Needed: 400 a year of the longer moving jaw in a wedge clamp that holds a spacecraft computer in its slot.

- Datum: module front y = 0, flange underside z = 0; mm.
- Ahead: a centre wedge whose 35° ramp meets the flange at y = 47.2 and runs forward with depth.
- Behind: a drive wedge, 4.2 wide and 5.5 deep. Its ramp starts at the flange at y = 72 and runs rearward, 20° from upright.
- Behind that: a washer 5.4 wide, front face at y = 75.5. In full travel it moves 5.9 forward while the jaw moves 5.0 forward and 2.4 down.
- Through the middle: a 2.5 screw, 3.2 below the flange.
- Return leaf: 2 wide, 0.3 thick, tip at y = 62.5, free underside 1.55 above z = 0; hold it 0.25 lower at rest. Flange pocket 4.4 wide, 2.5 deep, y = 54.7 to 64.2.
- Chassis wall: 7.6 below the flange; leave 1 free at rest.
- Loads: 1,280 N on the wall; 1,760 N from the drive wedge.

The drive wedge is narrower than the clamp, so it can work inside the jaw. The tail is cut out 4.4 mm wide to a 20° ramp, and a cheek 0.5 mm thick remains on each side. The cheeks guide the drive wedge with 0.2 mm of play, enough for the coatings.

The cheeks end at y = 74.5. The washer gains 0.9 mm on the jaw during full travel, so the 1 mm gap just stays open.

A 2.6 mm channel clears the screw and leaves a 1 mm floor as the clamping face. It also narrows the tail ramp to two strips, about 6 mm² together when the jaw is 1.9 mm out. They bear about 290 MPa, which calls for 7075-T6, with about 500 MPa yield.

An eye at y = 62 hooks over the leaf, and a window below it admits the cutter. The jaw is 5.72 mm high with a chamfered front toe. It is milled, then tilted for the tail ramp, nickel plated and dry-film coated.

The model, in OpenSCAD:

```openscad
// Rear jaw.

$fn = 96;

FRAME_L = 79;
CORNER_R = 0.5;
SEAM = 0.1;
LOCK_W = 5.4;
LOCK_H = 5.72;
RAMP = 35;  // from the upright
LAND = 0.5;
JAW_END = 74.5;
RAMP_3 = 47.2;
RAMP_4 = 72;
TAIL_RAMP = 20;
CHEEK = 0.5;
CHANNEL_W = 2.6;
JAW_FLOOR = 1;
// each jaw hangs on the return spring by an eye
EYE_L = 2.5;
EYE_W = 4.2;
EYE_H = 2.4;
EYE_ROOF = 0.8;
STUD_Y = 41;
EYE_REACH = 21;
REAR_EYE = STUD_Y + EYE_REACH;
WINDOW_L = EYE_L + 2 * CHANNEL_W + 2 * SEAM;  // the eye is milled out through the jaw's floor
// advance of a ramp for each mm of rise
RUN = tan(RAMP);
TAIL_RUN = tan(TAIL_RAMP);
eps = 0.01;

// Extrudes a side view, drawn as [y, z] points, evenly about the middle plane.
module wedge_side(points, width) {
    rotate([90, 0, 90])
        linear_extrude(width, center = true)
            polygon(points);
}

// The jaw's ramp: its toe is chamfered, so that it rides onto the chassis rib.
module rear_jaw_side() {
    toe = RAMP_3 - RUN * (LOCK_H - LAND);
    wedge_side([
        [RAMP_3, 0],
        [toe, LAND - LOCK_H],
        [toe + LAND, -LOCK_H],
        [JAW_END, -LOCK_H],
        [JAW_END, 0]
    ], LOCK_W);
}

module eye_block() {
    translate([0, 0, -eps])
        linear_extrude(EYE_H + eps)
            offset(r = CORNER_R)
                offset(delta = -CORNER_R)
                    square([EYE_W, EYE_L], center = true);
}

module channel() {
    translate([-CHANNEL_W / 2, 0, JAW_FLOOR - LOCK_H])
        cube([CHANNEL_W, FRAME_L, LOCK_H - JAW_FLOOR + EYE_H - EYE_ROOF]);
}

module window() {
    translate([0, 0, -LOCK_H - eps])
        linear_extrude(LOCK_H + eps)
            hull()
                for (side = [-1, 1])
                    translate([0, side * (WINDOW_L - CHANNEL_W) / 2])
                        circle(d = CHANNEL_W);
}

module tail() {
    wedge_side([
        [RAMP_4 - TAIL_RUN * eps, eps],
        [RAMP_4 + TAIL_RUN * (LOCK_H + eps), -LOCK_H - eps],
        [JAW_END + eps, -LOCK_H - eps],
        [JAW_END + eps, eps]
    ], LOCK_W - 2 * CHEEK);
}

// A channel with a window in its clamping face; its eye bridges the draw screw and the return spring.
module rear_jaw() {
    difference() {
        union() {
            rear_jaw_side();
            translate([0, REAR_EYE, 0]) eye_block();
        }
        channel();
        translate([0, REAR_EYE, 0]) window();
        tail();
    }
}

rear_jaw();
```
